- First pinion of a rover's gearbox, on the motor's shaft. Heights are from the motor's mounting face.
- Shaft: 3.175 mm, ends at 15, with a flat 1.2 mm from the axis. The motor's pilot boss stands 2 high.
- Mating gear: 102 teeth, module 0.5, 20°, no profile shift, from 9.5 to 13.5; centre distance 29.75 mm, ratio 6:1, backlash about 0.08 mm.
- The case floor surrounds the shaft up to height 8, with a 13 mm hole.
- Peak torque 0.14 N m; speed 28,400 rpm; in grease.
- It must come off the shaft when a motor is replaced.
- 400 a year.

Ratio and centre distance give 17 teeth, which at 20° is just enough to avoid undercut. The tooth load is small: 0.14 N m/4.25 mm = 33 N. Wear at 28,400 rpm matters more, so the pinion is hobbed in 16MnCr5 and case-hardened.

A tooth is only about 0.75 mm thick at the pitch line. A case of 0.1 mm leaves it a tough core.

The bore is 3.2 mm, a sliding fit, and leaves 2 mm of metal under the teeth. The pinion is 12 mm long, although the gear covers only 4. The lower part holds an M3 set screw, 3 mm from the end, which presses on the shaft's flat. Its hole is centred on a tooth gap and lies wholly below the mesh. Only the working half is hardened, so the thread stays soft.

The part in CadQuery (millimetres):

```python
"""Motor pinion. z = 0 is its lower end, which stands 2.5 above the motor's mounting face."""

import math
import cadquery as cq

MODULE, TEETH = 0.5, 17
BACKLASH = 0.16  # of the module
MOTOR_PINION_L = 12
MOTOR_PINION_BORE = 3.2
BORE_LEAD_IN = 0.3
SET_SCREW_Z = 3


def polar(r, degrees):
    return r * math.cos(math.radians(degrees)), r * math.sin(math.radians(degrees))


def gear_outline(module, teeth):
    """Involute teeth of 20 degrees, one of them on +x."""
    pitch = module * teeth / 2
    base, tip, root = pitch * math.cos(math.radians(20)), pitch + module, pitch - 1.25 * module
    middle = (base + tip) / 2

    def half(r):
        involute = lambda a: math.tan(a) - a
        return math.degrees((math.pi - BACKLASH) / (2 * teeth) + involute(math.radians(20)) - involute(math.acos(base / r)))

    outline = cq.Workplane("XY").moveTo(*polar(root, -half(base)))
    for k in range(teeth):
        a = 360 / teeth * k
        outline = (
            outline.lineTo(*polar(base, a - half(base)))
            .threePointArc(polar(middle, a - half(middle)), polar(tip, a - half(tip)))
            .threePointArc(polar(tip, a), polar(tip, a + half(tip)))
            .threePointArc(polar(middle, a + half(middle)), polar(base, a + half(base)))
            .lineTo(*polar(root, a + half(base)))
            .threePointArc(polar(root, a + 180 / teeth), polar(root, a + 360 / teeth - half(base)))
        )
    return outline.close()


r = MOTOR_PINION_BORE / 2
bore = (
    cq.Workplane("XZ")
    .polyline([
        (0, 0),
        (r + BORE_LEAD_IN, 0),
        (r, BORE_LEAD_IN),
        (r, MOTOR_PINION_L - BORE_LEAD_IN),
        (r + BORE_LEAD_IN, MOTOR_PINION_L),
        (0, MOTOR_PINION_L),
    ])
    .close()
    .revolve(360, (0, 0, 0), (0, 1, 0))
)

# M3, centred on a gap between teeth
set_screw = cq.Workplane("YZ", origin=(0, 0, SET_SCREW_Z)).circle(3 / 2).extrude(-MOTOR_PINION_L)

result = gear_outline(MODULE, TEETH).extrude(MOTOR_PINION_L).cut(bore).cut(set_screw)
```
